- Closes a spring-driven breaker by swinging its main shaft through a roller, then gets out of the way so that the breaker can trip at any time.
- Camshaft: 20 mm, 6 mm key, which points straight down at 0° of camshaft turn. Neighbours on it leave 16 mm for the cam.
- Main shaft: axis 59 mm behind and 71 mm below the camshaft's. Its roller, 28 mm across and 21 mm wide, sits on a 50 mm arm.
- Angles count from rear toward up. The arm stands at 150° when open; a latch holds it at 190°. Lift it to 191°, so that the latch can drop in.
- The charged camshaft waits at 188° and turns the same way, at up to about 3,000°/s (estimate). After closing it overruns 360° by up to some 70° (estimate), and a one-way bearing holds it where it stops; the roller must be free to open there too. The latch needs some 7 ms to set (estimate).
- Roller load at full lift: about 1.7 kN.
- 10,000 closings; 1,200 cams a year.

The profile has three stretches. The rise runs from 192° to 304° of camshaft turn, with 20° ramps at both ends so that the roller is neither struck nor thrown. It takes the radius from 34.6 to 67.1 mm. A dwell follows, up to 334°. The nose's 3 mm radius takes the last 3° of it, so full lift lasts about 27°, or 9 ms at 3,000°/s, against the latch's 7 ms.

Then the cam drops away. The returning roller moves on its arm's arc, which carries it 12° round the camshaft toward the cam's trailing face. That face is undercut by 13°, so it follows the roller's path and leaves it free to open.

At the crest, 1.7 kN on a 16 mm wide line gives about 580 MPa of contact pressure, repeated at every closing. Hence 16MnCr5 with a 0.8 mm hard case over a tough core.

The cam is milled from a laser-cut blank, since the rise must be accurate. The undercut's root has a 7 mm radius to suit the cutter. The keyway is broached before hardening, and the bore is ground afterwards.

The model, in FreeCAD:

```python
"""Cam, drawn at 0° of camshaft turn. The origin is on the camshaft's axis, in the middle of the cam's width; x runs along the shaft, y to the rear and z up."""

import math
import FreeCAD as App
import Part
from FreeCAD import Vector

MAIN = (117, 178)
MAIN_SWING = 40
MAIN_OVERRUN = 1
JOURNAL_D = 20
ROLLER_R = 50
ROLLER_ANGLE = 150
ROLLER_D = 28
CAMSHAFT = (58, 249)
CAM_T = 16
CAM_RISE = (192, 304)
CAM_RAMP = 20
CAM_DROP = 334
CAM_UNDERCUT = 13
CUTTER_R = 7
KEY_W = 6
KEYWAY_TO = 12.8
KEYWAY_R = 0.5
SIDE = App.Placement(Vector(0, 0, 0), App.Rotation(Vector(1, 1, 1), 120))  # x to y, y to z, z to x


def polar(radius, angle, centre=(0, 0)):
    return (centre[0] + radius * math.cos(math.radians(angle)), centre[1] + radius * math.sin(math.radians(angle)))


def heading(start, end):
    return math.degrees(math.atan2(end[1] - start[1], end[0] - start[0]))


def turned(point, angle, centre=(0, 0)):
    """The point, turned about the centre and measured from it."""
    return polar(math.dist(point, centre), heading(centre, point) + angle)


def keyed_bore():
    """Bore of 20 with a DIN 6885 keyway of 6, downward."""
    bore = Part.makeCylinder(JOURNAL_D / 2, CAM_T, Vector(0, 0, -CAM_T / 2))
    keyway = Part.makeBox(KEY_W, KEYWAY_TO, CAM_T, Vector(-KEY_W / 2, -KEYWAY_TO, -CAM_T / 2))
    corners = [
        e for e in keyway.Edges
        if abs(e.CenterOfMass.z) < 1e-6 and abs(e.CenterOfMass.y + KEYWAY_TO) < 1e-6
    ]
    return bore.fuse(keyway.makeFillet(KEYWAY_R, corners))


def cam_rise():
    """Points of the flank that swings the main shaft from open to just past its latch: at an even rate between two ramps."""

    def ramp(past):
        return min(max(past, 0), CAM_RAMP) ** 2 / (2 * CAM_RAMP) + max(past - CAM_RAMP, 0)

    def roller(turn):
        start, easing = CAM_RISE[0], CAM_RISE[1] - CAM_RAMP
        swing = (MAIN_SWING + MAIN_OVERRUN) * (ramp(turn - start) - ramp(turn - easing)) / (easing - start)
        return Vector(*turned(polar(ROLLER_R, ROLLER_ANGLE + swing, MAIN), -turn, CAMSHAFT), 0)

    points = []
    for turn in range(CAM_RISE[0], CAM_RISE[1] + 1, 4):
        along = (roller(turn + 0.01) - roller(turn - 0.01)).normalize()
        points.append(roller(turn) + Vector(along.y, -along.x, 0) * (ROLLER_D / 2 + 0.02))
    return points


def round_corner(shape, corner, radius):
    """The shape with its upright edge at the corner rounded."""
    edges = [e for e in shape.Edges if e.CenterOfMass.distanceToPoint(corner) < 0.01]
    return shape.makeFillet(radius, edges)


rise = cam_rise()
base, crest, crest_at = rise[0].Length, rise[-1].Length, heading((0, 0), (rise[-1].x, rise[-1].y))
nose_at = crest_at - (CAM_DROP - CAM_RISE[1])
nose = Vector(*polar(crest, nose_at), 0)
root = Vector(*polar(base, nose_at + CAM_UNDERCUT), 0)

flank = Part.BSplineCurve()
flank.interpolate(rise)
face = Part.Face(Part.Wire([
    flank.toShape(),
    Part.Arc(rise[-1], Vector(*polar(crest, (crest_at + nose_at) / 2), 0), nose).toShape(),
    Part.LineSegment(nose, root).toShape(),
    Part.Arc(root, Vector(*polar(base, 180), 0), rise[0]).toShape(),
]))
cam = face.translated(Vector(0, 0, -CAM_T / 2)).extrude(Vector(0, 0, CAM_T))
cam = round_corner(cam, nose, 3)
cam = round_corner(cam, root, CUTTER_R)
cam = cam.cut(keyed_bore())

result = cam.transformed(SIDE.toMatrix())
Part.show(result)
```
